In a foot switch, a steel plunger pushes a live brass disc on to two contacts. The foot can touch the plunger, so the piece between them must insulate. The circuit is 126 V. Design that piece.

Datum: the disc's upper face at rest.

- Disc: 50 mm in diameter, 3 thick, with an 8.5 mm hole. It must be able to tip a little, so that it meets both contacts.
- Plunger: from above, 10 mm in diameter, ending in a shoulder and an M6 thread 12 long.
- The case's boss has its lower face, 21.5 mm across, at +14. The piece rests against it when the switch is open.
- A coil spring with a 9.6 mm bore pushes the disc up from below. The room under it is open for 18 mm, even with the switch closed.

A stamp of 500 N passes through. 200 a year.

Everything lies on one axis, so the piece is turned, from phenolic laminate, which insulates and takes a thread.

The body is 18 mm across and 14 high, so its top meets the boss as the disc reaches its rest. Below, an 8 mm pilot passes through the disc with 0.25 mm all round. It runs on 6 mm to keep the spring central.

The disc bears on a narrow seat only 11 mm across, from which the body widens in a cone. On a broad seat it would sit square and might touch one contact alone. A 500 N stamp puts 500 / 38 = 13 MPa on the seat.

The M6 thread is 13 deep, so the plunger's shoulder seats on the top and the thread carries no stamp. The hole is blind, with 7 mm left solid below. Its drilled end leaves a 1.5 mm wall inside the disc, the thinnest insulation here. That will do for 126 V.

The part in OpenSCAD (millimetres):

```openscad
/*
Bridge carrier. The bridge (the disc) rocks on its narrow seat, so that it meets both studs (the contacts).

Heights count from the underside of the foot switch: the disc's upper face at rest is at z = 46.
*/

$fn = 96;

PITCH = [[2, 0.4], [3, 0.5], [4, 0.7], [5, 0.8], [6, 1], [8, 1.25], [10, 1.5], [12, 1.5], [20, 1.5]];
LUG_SHEET = 1;
SOLE_T = 5;
BLOCK_H = 24;
STUD_H = 5;
STROKE = 8;
CARRIER_Z = 60;
BRIDGE_T = 3;
PLUNGER_THREAD = 12;
BRIDGE_Z = SOLE_T + BLOCK_H + LUG_SHEET + STUD_H + STROKE;
eps = 0.01;

// Threads of that depth, drilled three pitches deeper.
module tap(d, depth) {
    pitch = lookup(d, PITCH);
    core = round((d - pitch + 0.01) * 10) / 10;
    end = depth + 3 * pitch;
    translate([0, 0, -end]) cylinder(d = core, h = end + eps);
    translate([0, 0, -depth]) cylinder(d = d, h = depth + eps);
}

z = BRIDGE_Z + BRIDGE_T;

difference() {
    rotate_extrude()
        polygon([
            [0, BRIDGE_Z - 6], [4, BRIDGE_Z - 6], [4, z], [5.5, z],
            [9, z + 3.5], [9, CARRIER_Z], [0, CARRIER_Z],
        ]);
    translate([0, 0, CARRIER_Z]) tap(6, PLUNGER_THREAD + 1);
}
```
